- Ties the moving end of a welded bellows to a shaft, as a permanent vacuum joint.
- The shaft steps from 25 mm down to a 23.95 mm rod. The ring comes on from the rod end and meets that shoulder.
- Bellows: 40 mm outside, 27 mm inside, diaphragms 0.08 mm thick, in front of the ring; 24 mm long with the shaft forward, 60 mm free.
- It moves 50 mm in a 42 mm bore. With the shaft fully back, a bush face stands 6.5 mm behind the shoulder and must not be touched.
- Room air behind and vacuum in front push it towards the shoulder with about 45 N.
- Both joints are welded; 800 a year are needed.

The 45 N acts towards the shoulder, so the shoulder carries it. The weld to the shaft has to seal, and to hold the ring when the compressed bellows pushes back. A 24 mm bore slides over the rod, with a 0.2 mm chamfer at the front.

The outside is 40 mm, to match the bellows and run 1 mm clear in the bore. The thin foil needs an edge that melts with it, so the front rim is a lip 0.3 mm thick and 1 mm high, with a 2.2 mm groove behind for a chill ring. Inside the lip the face is dished by 1 mm, which frees the first diaphragm.

The ring is 5.5 mm long. Its dished floor rests on the shoulder, so it reaches 4.5 mm behind it and stays 2 mm short of the bush. I turn it from 316L, the same steel as the shaft, with lip, dish and bore in one chucking.

The part in CadQuery (millimetres):

```python
"""Bellows ring. Z runs back from the front edge of the lip; the shaft's shoulder is at z = 1."""

import cadquery as cq

collar_bore = 28
bellows_d = 40
lip_t, lip_root_d, chill_w, dish = 0.3, 38, 2.2, 1  # weld lip, with a groove behind for the chill ring and a dish under the diaphragm
ring_t, ring_chamfer = 5.5, 0.2
rod_d = 24
ring_inside = [(lip_root_d, 0), (collar_bore, dish), (rod_d + 2 * ring_chamfer, dish), (rod_d, dish + ring_chamfer), (rod_d, ring_t)]
ring_chill = (lip_root_d, lip_t, chill_w)
profile = ring_inside + [(bellows_d, ring_t), (bellows_d, 0)]
grooves = [ring_chill]

body = (
    cq.Workplane("XZ")
    .polyline([(d / 2, z) for d, z in profile])
    .close()
    .revolve(360, (0, 0, 0), (0, 1, 0))
)
for root, start, width in grooves:
    body = body.cut(
        cq.Workplane("XY").workplane(offset=start).circle(bellows_d).circle(root / 2).extrude(width)
    )

result = body
```
